Design the bearer on which one side of a wooden drawer slides. Its underside also keeps the drawer below from tipping.

Datum: the inner faces of the corner posts, and the running plane. Front and rear rails are 340 mm apart, with their tops in the running plane. Each rail has a mortise 12 mm deep that reaches 26 mm inward from the post faces, and from 10 to 20.2 mm below the plane.

The drawer's side is 14 mm wide and runs 1 to 15 mm inward from the post faces. The drawer below needs its upper limit 43 mm under the plane. A side guide is glued to the outer face. A 6 mm dust panel comes in from the middle of the chest, its upper face 10.6 mm below the plane, with its edge 14.5 mm from the post faces. At front and rear the panel goes 11.5 mm into the rails.

Loads: 80 N down, or 60 N up from the lower drawer, sliding daily. 800 a year.

Sliding wear decides the material: beech is hard and even-grained, and it takes wax well. The piece is sawn from planed stock, then tenoned and grooved, with the grain along the slide.

It is 26 mm wide, the full width of the mortises, so the drawer's side always has wood under it. At 43 mm high, one piece serves as runner above and as kicker below.

Each end has a tongue 10 mm thick and 11.5 mm long, which leaves 0.5 mm at the bottom of the mortise. The panel groove, 6.6 mm high and 12 mm deep, runs straight through the tongues, because the panel's corners lie there; stopping it would also need another set-up. Counting only the 14 mm that stays ungrooved, 80 N at the tongue's end gives 80 x 11.5 / 233 = 4 MPa, which is low for beech.

A 10 mm lip remains above the groove, under the running face. Both ends are alike, so the piece fits left or right.

The part in CadQuery (millimetres):

```python
"""Runner. Lies along x; y = 0 is its outer face, z = 0 its underside, and the running plane is at z = 43."""

import cadquery as cq

POST = 48
CASE_D = 436
SPAN = CASE_D - 2 * POST
RAIL_H = 43
RUNNER_W = 26
GROOVE_W = 6.6  # takes EN 315 plywood, which is 5.4 to 6.4 thick
GROOVE_LIP, GROOVE_D, TONGUE_L = 10, 12, 11.5  # grooves of the level frames, and how far panels and runners go in
RUNNER_TENON = 10

height = RAIL_H

tongues = cq.Workplane("XY", origin=(0, 0, height - GROOVE_LIP - RUNNER_TENON)).box(
    SPAN + 2 * TONGUE_L, RUNNER_W, RUNNER_TENON, centered=(True, False, False)
)
groove = cq.Workplane("XY", origin=(0, RUNNER_W - GROOVE_D, height - GROOVE_LIP - GROOVE_W)).box(
    2 * SPAN, GROOVE_D, GROOVE_W, centered=(True, False, False)
)
runner = (
    cq.Workplane("XY")
    .box(SPAN, RUNNER_W, height, centered=(True, False, False))
    .union(tongues)
    .cut(groove)
)

result = runner
```
